Condensate on the floor of a cold centrifuge chamber must not run down into the drive motor. Close the gap between the two.

The motor's neck does not turn. It is 40 mm across and ends at z = 132, measured from the bench. The chamber floor is 1.5 mm sheet with its top at z = 122 and a 68 mm hole round the neck. The motor stands on rubber mounts and sways in the hole as the rotor passes its critical speed, and that movement must not be passed to the floor. The spinning hub begins at z = 139, directly above the neck.

Expect water, ethanol and -11 to 40 °C. The part is fitted from above, by hand, after the chamber is in place, and must come off for service. The yearly number is 4,000.

The gap is 14 mm wide and its inner side moves, so the closure has to be soft. EPDM stays flexible in the cold and stands water and ethanol. Rubber moulding forms the grips at both edges in one piece.

At the neck, a sleeve of 38 mm bore stretches over 40 mm and holds by its own tension. At the floor, a groove 1.0 mm wide closes on 1.5 mm sheet, and its root is 0.8 mm larger than the hole. Both joints are therefore tight without glue or clips. The lower lip reaches only 2.5 mm past the hole's edge, so it can be pushed through from above.

Between the grips runs a sloping skirt about 1.6 mm thick. It flexes when the motor sways and sheds water outward. The sleeve's top is at z = 131, 9 mm above the floor and 8 mm below the hub, so a shallow puddle cannot reach the neck.

CAD program (OpenSCAD, mm):

```openscad
// Motor boot.

$fn = 180;

BOWL_T = 1.5;
BOWL_FLOOR = 122;
BOWL_HOLE = 34;
BOOT_SLOT = [BOWL_FLOOR - BOWL_T + 0.25, BOWL_FLOOR - 0.25];

ARC_STEPS = 16;

function unit(v) = v / norm(v);
function xy(p) = [p[0], p[1]];

// The arc that rounds corner p, between its neighbours a and b
function rounded(a, p, b, radius) =
    let (
        u = unit(a - p),
        v = unit(b - p),
        half = acos(u * v) / 2,
        centre = p + unit(u + v) * radius / sin(half),
        from = p + u * radius / tan(half) - centre,
        to = p + v * radius / tan(half) - centre,
        start = atan2(from[1], from[0]),
        sweep = sign(cross(from, to)) * (180 - 2 * half)
    )
    [for (i = [0 : ARC_STEPS])
        let (angle = start + sweep * i / ARC_STEPS)
        centre + radius * [cos(angle), sin(angle)]];

// A closed sketch through [x, y] or [x, y, corner radius]
module outline(points) {
    n = len(points);
    polygon([
        for (i = [0 : n - 1])
            let (p = points[i])
            each len(p) == 3
                ? rounded(xy(points[(i + n - 1) % n]), xy(p), xy(points[(i + 1) % n]), p[2])
                : [p]
    ]);
}

module revolved(points) {
    rotate_extrude() outline(points);
}

module boot() {
    low = BOOT_SLOT[0];
    high = BOOT_SLOT[1];
    revolved([
        [19, 125], [19, 131], [29, 131, 3],
        [33, BOWL_FLOOR + 2], [38, BOWL_FLOOR + 1.5], [38, high],
        [BOWL_HOLE + 0.4, high], [BOWL_HOLE + 0.4, low],
        [36.5, low, 0.4], [36, low - 1.8], [32, low - 1.8],
        [31.5, BOWL_FLOOR + 1.5], [28, 129.5, 1.5], [21.8, 129.5], [21.6, 125]
    ]);
}

boot();
```
